This housing joins a drone's motor to the end of its arm and shelters the motor's controller. Datum: the rotor's axis and the arm's axis, X outward, Z up.

- Arm: a round 30 mm tube that ends at X = -40. A cap closes over it with M3 screws at X = -74 and -47, Y = ±21.3. One M3 screw from below must fix the tube's angle.
- Motor: seat at Z = 18, spigot 25.95, four M3 screws from below on a 19 mm radius at 45 degrees. Its leads need a 10 mm hole at X = -25.
- Controller: 44 x 34, 25 high with its plug, on a flat cover at Z = -18.
- Arm lead: its plug, 11.4 x 22.4, must pass through into the tube.
- Nozzle hanger: two M3 screws from below at X = -67, Y = ±14.5.
- Lamp: on an outer face at X = 39, with pegs at Y = ±14.2, Z = -3. Its lead needs a 6 mm hole midway between them.

The rotor lifts 118 N and twists with 3 N m. Wet, dusty air; 1,200 a year.

Motor seat and tube seat must stay parallel to each other under 118 N, so both are cut in one block of 6061-T6, milled and anodised. The tube's seat is bored first, while the block is still solid.

The body is 72 mm across and 36 high. From below it is hollowed to 2 mm walls, under a 3.5 mm roof that carries the motor. That pocket is 32.5 deep, so its corners have a 5.5 mm radius to allow a stout cutter. Four bosses inside take the cover's screws.

The neck is a half saddle 40 mm long, with 6.5 mm ears for the cap's screws. Under the tube 3 mm of metal remains, tapped at X = -50 for the screw that enters the tube and keeps the rotor upright.

A 26 mm hole between neck and pocket passes the lead's plug, whose diagonal is 25.1. The motor's spigot centres in a 26 mm bore in the roof.

The model, in CadQuery:

```python
"""Pod."""

import math
import cadquery as cq

M3_CLEAR = 3.4
OUTER_D = 30
POD_D, POD_HALF, POD_WALL, POD_ROOF, POD_CORNER = 72, 18, 2, 3.5, 5.5
NECK_X, NECK_END, NECK_HALF, NECK_FLANGE, NECK_GAP, NECK_EAR = -40, -80, 18.5, 25, 1, 6.5
NECK_SCREWS = [(x, y) for x in (-74, -47) for y in (-21.3, 21.3)]
NOSE_X, NOSE_HALF, POD_LEAD_HOLE = 39, 17, 26  # the arm's plug passes this hole
LOCATOR_X = -50
COVER_SCREW_R = 32
POD_THREAD = 6.5
LENS_Z = -3
LENS_PEG_Y = 14.2
LAMP_HOLE = 6
PILOT_D = 26
CARRIER_SCREW_R = 19
PHASE_X = -25
PHASE_HOLE = 10
NOZZLE_X, NOZZLE_SCREW_Y = -67, 14.5  # from the rotor axis


def polar(r, angle):
    return r * math.cos(math.radians(angle)), r * math.sin(math.radians(angle))


COVER_SCREWS = [polar(COVER_SCREW_R, 45 + 90 * k) for k in range(4)]
CARRIER_SCREWS = [polar(CARRIER_SCREW_R, 45 + 90 * k) for k in range(4)]


def holes(d, spots, z0, z1):
    return cq.Workplane("XY", origin=(0, 0, z0)).pushPoints(spots).circle(d / 2).extrude(z1 - z0)


def holes_x(d, spots, x0, x1):
    """Round bars along x, at (y, z) spots."""
    return cq.Workplane("YZ", origin=(x0, 0, 0)).pushPoints(spots).circle(d / 2).extrude(x1 - x0)


def pod_plan():
    radius = POD_D / 2
    back, front = polar(radius, 108), polar(radius, 58)
    return (
        cq.Workplane("XY", origin=(0, 0, -POD_HALF))
        .moveTo(NECK_X, -NECK_FLANGE)
        .lineTo(NECK_X, NECK_FLANGE)
        .lineTo(*back)
        .threePointArc((0, radius), front)
        .lineTo(NOSE_X, NOSE_HALF)
        .lineTo(NOSE_X, -NOSE_HALF)
        .lineTo(front[0], -front[1])
        .threePointArc((0, -radius), (back[0], -back[1]))
        .close()
    )


def pod_blank():
    split_z = -NECK_GAP / 2
    depth = 2 * POD_HALF - POD_ROOF
    ears = cq.Workplane("XY", origin=(NECK_END, -NECK_FLANGE, split_z - NECK_EAR)).box(
        NECK_X - NECK_END, 2 * NECK_FLANGE, NECK_EAR, centered=False
    )
    neck = (
        cq.Workplane("XY", origin=(0, 0, -POD_HALF))
        .moveTo(NECK_END, 0)
        .lineTo(NECK_END, NECK_HALF)
        .lineTo(NECK_X - 5.5, NECK_HALF)
        .tangentArcPoint((NECK_X, NECK_HALF + 5.5), relative=False)
        .lineTo(NECK_X, 0)
        .mirrorX()
        .extrude(POD_HALF + split_z)
    )
    cavity = (
        pod_plan()
        .offset2D(-POD_WALL - POD_CORNER)
        .extrude(depth)
        # bosses for the cover's screws
        .cut(holes(2 * (3.5 + POD_CORNER), COVER_SCREWS, -POD_HALF, POD_HALF))
        .faces("<Z")
        .wires()
        .toPending()
        .offset2D(POD_CORNER)
        .extrude(depth, combine=False)
    )
    return (
        pod_plan()
        .extrude(2 * POD_HALF)
        .union(ears)
        .union(neck)
        .cut(cavity)
        .cut(holes(PILOT_D, [(0, 0)], 0, POD_HALF))
    )


thread_spots = [*COVER_SCREWS, (NOZZLE_X, NOZZLE_SCREW_Y), (NOZZLE_X, -NOZZLE_SCREW_Y)]

result = (
    pod_blank()
    .cut(holes_x(OUTER_D, [(0, 0)], NECK_END, NECK_X))
    .cut(holes_x(POD_LEAD_HOLE, [(0, 0)], NECK_X, NECK_X + 8))
    .cut(holes(M3_CLEAR, CARRIER_SCREWS, 0, POD_HALF))
    .cut(holes(PHASE_HOLE, [(PHASE_X, 0)], 0, POD_HALF))
    .cut(holes(3, NECK_SCREWS, -NECK_GAP / 2 - NECK_EAR, 0))
    .cut(holes(3, thread_spots, -POD_HALF, -POD_HALF + POD_THREAD))
    .cut(holes(3, [(LOCATOR_X, 0)], -POD_HALF, 0))
    .cut(holes_x(LAMP_HOLE, [(0, LENS_Z)], NOSE_X - 8, NOSE_X))
    .cut(holes_x(2.1, [(LENS_PEG_Y, LENS_Z), (-LENS_PEG_Y, LENS_Z)], NOSE_X - 8, NOSE_X))
)
```
